This piece holds eight wire forks in a punch-down network jack and guides wires and cable to them. Sizes in mm; x from the middle, y from the jack's face, z up. Wires are punched upward from below.
- Forks: x ±5.5, y 14.2, 18.1, 22 and 25.9; 3 wide along y, 0.4 thick, from the board at z 13.7 down to z 0; barbs 3.26 wide at z 12.7.
- Wires: insulation 1.0–1.3, stopping at z 3.6. Blow 150 N.
- Cable up to 7, entering from the rear; 2.5 tie to hold its jacket.
- Housing: bay 16 wide from y 11.6; side slots, z 6.7–8, open out to x ±9.4, closed by stops at y 25. It slides in from the rear.
- Two caps click on from below: their beads reach 0.15 into the rows' inner faces at z 1.6.
- Contact springs lie ahead of y 11.7; wires must not reach them.
- V-0, -40 to 80 °C; 2,000,000 a year.

The towers take repeated blows, so I choose flame-retardant polycarbonate, moulded and pulled along the towers.

Two rows, 7.6 apart at the bed, leave room for the 7 mm cable. Slits 0.95 wide grip the insulation, and their mouths flare by 0.5 a side to catch the wire. Each fork's pocket is a cross. The close slot guides the fork's edges and gives its barbs about 0.04 a side to bite; the wider arm makes the mould's blade stiff.

Tongues reach x ±8.7, ramped at the front, and snap in ahead of the housing's stops with 0.2 to spare. A 1.2 wall in front keeps wires off the springs. Behind, a ledge has two eyes, 1.4 x 2.7, for the tie. The grooves for the caps' beads run out at the rear, so one slide forms both. Coring above the bed leaves a floor of 1.2.

CAD program (FreeCAD, mm):

```python
"""Terminal block."""

import FreeCAD as App
import Part
from FreeCAD import Vector
from math import radians, tan

DRAFT = 0.6
PLAY = 0.1
SLOPE = tan(radians(DRAFT))
RAIL_Z = 4.4
TROUGH_Z = 6.7
FRAME_Y = 27
TIE_L = 2
BOARD_Z = 13.7
ROW_X, ROW_Y, TIP_Z = (3.8, 7.9), (11.7, 28.2), -2
SLIT_Y, SLIT_PITCH, SLIT_W, SLIT_Z, SLIT_FLARE = 14.2, 3.9, 0.95, 3.6, 0.5
SLITS = [SLIT_Y + k * SLIT_PITCH for k in range(4)]
BED_Z, LEDGE_X, LEDGE_Z, LEDGE_END = 8.7, 7.2, 11, 31.8  # a cable of up to 7 lies on the bed and the rear ledge
EYE_X, EYE_L = (2, 3.4), 2.7  # two eyes in the ledge take a 2.5 cable tie, which holds the jacket
BLOCK_WALL, CORING_W = 1.2, 6.8
TONGUE_X, TONGUE_Y, TONGUE_T, TONGUE_RAMP = 8.7, (12, FRAME_Y - TIE_L - 2 * PLAY), 1.05, 1.6
POCKET = {BOARD_Z: (2, 1.8), -0.2: (0.55, 1.5)}  # a fork's pocket at its mouth and at its floor
GUIDE = {BOARD_Z: (0.7, 3.2), -0.2: (0.45, 2.9)}  # the close slot across it that guides the fork's edges
BEAD_Z, BEAD_GRIP, BEAD_RAMP, GROOVE_DEPTH = 1.6, 0.15, 30, 0.25  # the caps' beads click into a groove
TOWER_X = ROW_X[0] + (BED_Z - BEAD_Z) * SLOPE
IDC_X = 5.5
IDC_AT = [(side * IDC_X, y) for side in (-1, 1) for y in SLITS]
CHEEK_T = 1


def prism(points, direction):
    """A polygon, extruded."""
    return Part.Face(Part.makePolygon([*points, points[0]])).extrude(direction)


def both_sides(shape):
    """The shape and its mirror image across x = 0."""
    return shape.fuse(shape.mirror(Vector(0, 0, 0), Vector(1, 0, 0)))


def drafted(z, u0, u1, v0, v1, height):
    """A block between limits at height z, which narrows from there; a negative height goes down."""
    inset = abs(height) * SLOPE
    (z0, low), (z1, high) = sorted([
        (z, (u0, u1, v0, v1)),
        (z + height, (u0 + inset, u1 - inset, v0 + inset, v1 - inset)),
    ])
    # A wedge narrows along its y, which is then turned up
    wedge = Part.makeWedge(
        low[0], z0, -low[3], -high[3], high[0],
        low[1], z1, -low[2], -high[2], high[1],
    )
    return wedge.rotated(Vector(0, 0, 0), Vector(1, 0, 0), 90)


def rectangle(x, y, z, width, length):
    """A rectangular wire around a centre."""
    u, v = width / 2, length / 2
    corners = [(-u, -v), (u, -v), (u, v), (-u, v), (-u, -v)]
    return Part.makePolygon([Vector(x + a, y + b, z) for a, b in corners])


def rounded_rectangle(x, y, z, width, length, radius):
    """A rectangular wire around a centre, with round corners."""
    u, v = width / 2 - radius, length / 2 - radius
    arcs = [
        Part.makeCircle(radius, Vector(x + a, y + b, z), Vector(0, 0, 1), angle, angle + 90)
        for a, b, angle in [(u, v, 0), (-u, v, 90), (-u, -v, 180), (u, -v, 270)]
    ]
    edges = []
    for arc, following in zip(arcs, arcs[1:] + arcs[:1]):
        edges += [arc, Part.makeLine(arc.Vertexes[-1].Point, following.Vertexes[0].Point)]
    return Part.Wire(edges)


def drafted_opening(x, y, z, width, length, radius, depth):
    """A round-cornered opening that narrows downward from height z."""
    inset = depth * SLOPE
    return Part.makeLoft([
        rounded_rectangle(x, y, z, width, length, radius),
        rounded_rectangle(x, y, z - depth, width - 2 * inset, length - 2 * inset, radius - inset),
    ], True, True)


def make_pockets():
    """From the board's side: coring over the cable's bed, and a cross-shaped pocket for each fork."""
    coring = drafted_opening(
        0, sum(ROW_Y) / 2, BOARD_Z,
        CORING_W, ROW_Y[1] - ROW_Y[0] - 2 * BLOCK_WALL, 0.6,
        BOARD_Z - BED_Z - BLOCK_WALL,
    )
    pockets = []
    for x, y in IDC_AT:
        for sections in (POCKET, GUIDE):
            wires = [rectangle(x, y, z, *size) for z, size in sections.items()]
            pockets.append(Part.makeLoft(wires, True, True))
    return coring.multiFuse(pockets)


def make_grooves(end):
    """Room for the caps' beads along both rows, from the block's front to y = end."""
    back, floor, ramp = ROW_X[0] - CHEEK_T, TOWER_X + GROOVE_DEPTH, 1 / tan(radians(BEAD_RAMP))
    lip = [(x, BEAD_Z - PLAY / 2 + (x - TOWER_X - BEAD_GRIP) * ramp) for x in (ROW_X[0], floor)]
    profile = [(back, lip[0][1]), *lip, (floor, BEAD_Z + 0.5), (ROW_X[0], BEAD_Z + 1), (back, BEAD_Z + 1)]
    return both_sides(prism([Vector(x, end, z) for x, z in profile], Vector(0, ROW_Y[0] - end, 0)))


(inner, outer), (front, rear), waist = ROW_X, ROW_Y, TROUGH_Z + PLAY

# Body, widest at its waist
block = (
    drafted(waist, -outer, outer, front, rear, TIP_Z - waist)
    .fuse(Part.makeBox(2 * outer, rear - front, BED_Z - waist, Vector(-outer, front, waist)))
    .fuse(drafted(BED_Z, -outer, outer, front, rear, BOARD_Z - BED_Z))
)

# The cable's channel leaves two rows, which the slits part into towers; a wall in front keeps wires off the springs
mouth = inner + (BED_Z - TIP_Z) * SLOPE
profile = [(-mouth, TIP_Z), (mouth, TIP_Z), (inner, BED_Z), (-inner, BED_Z)]
channel = prism([Vector(x, rear, z) for x, z in profile], Vector(0, front - rear, 0))
top_edges = [
    e for e in channel.Edges
    if e.BoundBox.ZMin > BED_Z - 0.01 and e.BoundBox.YLength > 1
]
channel = channel.makeFillet(0.6, top_edges)
block = block.cut(channel)
block = block.makeChamfer(0.4, [e for e in block.Edges if e.BoundBox.ZMax < TIP_Z + 0.01])
block = (
    block.fuse(drafted(waist, -IDC_X, IDC_X, front, front + BLOCK_WALL, RAIL_Z - waist))
    .fuse(Part.makeBox(2 * IDC_X, BLOCK_WALL, BED_Z - waist, Vector(-IDC_X, front, waist)))
    .cut(make_grooves(rear))
)
mouth = SLIT_W / 2 + (SLIT_Z - TIP_Z) * SLOPE
profile = [
    (-mouth - SLIT_FLARE, TIP_Z), (mouth + SLIT_FLARE, TIP_Z), (mouth, TIP_Z + SLIT_FLARE), (SLIT_W / 2, SLIT_Z),
    (-SLIT_W / 2, SLIT_Z), (-mouth, TIP_Z + SLIT_FLARE),
]
slit = prism([Vector(-outer, y, z) for y, z in profile], Vector(2 * outer, 0, 0))
for y in SLITS:
    block = block.cut(slit.translated(Vector(0, y, 0)))

# Rear ledge, and tongues that spread the housing's flanks, ride in its side slots and snap in ahead of its stops
ledge = drafted(BED_Z, -LEDGE_X, LEDGE_X, rear - BLOCK_WALL, LEDGE_END, LEDGE_Z - BED_Z)
eyes = both_sides(
    drafted_opening(
        sum(EYE_X) / 2, rear + EYE_L / 2, LEDGE_Z,
        EYE_X[1] - EYE_X[0], EYE_L, 0.3,
        LEDGE_Z - BED_Z,
    )
)
start, end = TONGUE_Y
profile = [(outer, start), (TONGUE_X, start + TONGUE_RAMP), (TONGUE_X, end), (outer, end)]
tongues = both_sides(prism([Vector(x, y, waist) for x, y in profile], Vector(0, 0, TONGUE_T)))
result = block.fuse(ledge).cut(eyes).fuse(tongues).cut(make_pockets()).removeSplitter()
Part.show(result)
```
